To hold an action camera in its gimbal cradle we need a front clamp that crews can remove. Datum: the midpoint between the cradle's two lugs, x to the right seen from behind, z up.

The lugs have M2.5 threads at z = ±25. Their faces lie 12.5 mm behind the camera's front. When the clamp is home, the camera's front must stand exactly there, held against soft foam behind it.

The camera is 41 mm high, centred on the datum. Its lens is 23 mm across, centred at z = 6, and stands 7.5 mm forward of the front face. A display starts at x = 24 and must stay visible. Nothing may reach forward of the lens.

The camera weighs 74 g, and the gimbal turns it by up to 120°. Keep the mass low, since the gimbal's motors carry it. 300 a year.

The clamp must press on the front face yet stop at a fixed depth. Two feet, 12.5 mm long, do this: they seat on the lugs, so the screws' tension ends there and the foam always gets the same squeeze.

I mill it from 6061-T6, first with the feet up, then faced in front. Face and feet are one piece, so the depth depends on one dimension. A mould would not pay at 300 a year.

The face is 2.5 mm thick, 5 mm behind the front of the lens. A ring of 30 mm outside and 24 mm inside surrounds the lens with 0.5 mm to spare. It reaches only x = 15, so the display stays clear.

A bar 6.4 mm wide joins the ring to the feet, which have the same width. They pass the camera's edges with 1.3 mm of room. Each has a 2.7 mm hole for its screw. Fillets of 2.5 mm ease the bar into the ring.

CAD program (FreeCAD, mm):

```python
"""Lens ring. Presses the camera onto the pad in the cradle; its two feet seat on the lugs.

The midpoint between the lugs is at x = 2, z = 0 here; y runs forward from the middle of the camera's depth.
"""

import FreeCAD as App
import Part
from FreeCAD import Vector

CLEAR = {2.2: 2.4, 2.5: 2.7, 3: 3.2}
CAMERA = (59, 21, 41)
LENS_AT, LENS_D = (2, 6), 23
CRADLE_RIM = -2
LUG_Z = 25
LUG_D = 6.4
RING_T = 2.5


def discs(places, d, y, length):
    """Cylinders that start at y and run forward; places are (x, z)."""
    return [Part.makeCylinder(d / 2, length, Vector(x, y, z), Vector(0, 1, 0)) for x, z in places]


def pierce(shape, places, d, reach=60):
    return shape.cut(discs(places, d, -reach, 2 * reach))


LUGS = [(LENS_AT[0], s * LUG_Z) for s in (-1, 1)]


def slot(y):
    x, r = LENS_AT[0], LUG_D / 2
    a, b = Vector(x + r, y, LUG_Z), Vector(x - r, y, LUG_Z)
    c, d = Vector(x - r, y, -LUG_Z), Vector(x + r, y, -LUG_Z)
    wire = Part.Wire([
        Part.Arc(a, Vector(x, y, LUG_Z + r), b).toShape(),
        Part.LineSegment(b, c).toShape(),
        Part.Arc(c, Vector(x, y, -LUG_Z - r), d).toShape(),
        Part.LineSegment(d, a).toShape(),
    ])
    return Part.Face(wire).extrude(Vector(0, RING_T, 0))


def ring(y):
    x, z = LENS_AT
    s = discs([LENS_AT], LENS_D + 7, y, RING_T)[0].fuse(slot(y)).removeSplitter()
    corners = [
        e for e in s.Edges
        if e.BoundBox.YLength > RING_T / 2
        and abs(e.CenterOfMass.z) < LUG_Z - 0.5
        and abs(e.CenterOfMass.x - x) < LUG_D
    ]
    s = s.makeFillet(2.5, corners)
    return pierce(s, [LENS_AT], LENS_D + 1)


front = CAMERA[1] / 2
feet = discs(LUGS, LUG_D, CRADLE_RIM, front - CRADLE_RIM)
p = ring(front).fuse(feet).removeSplitter()
p = pierce(p, LUGS, CLEAR[2.5])

result = p.removeSplitter()
Part.show(result)
```
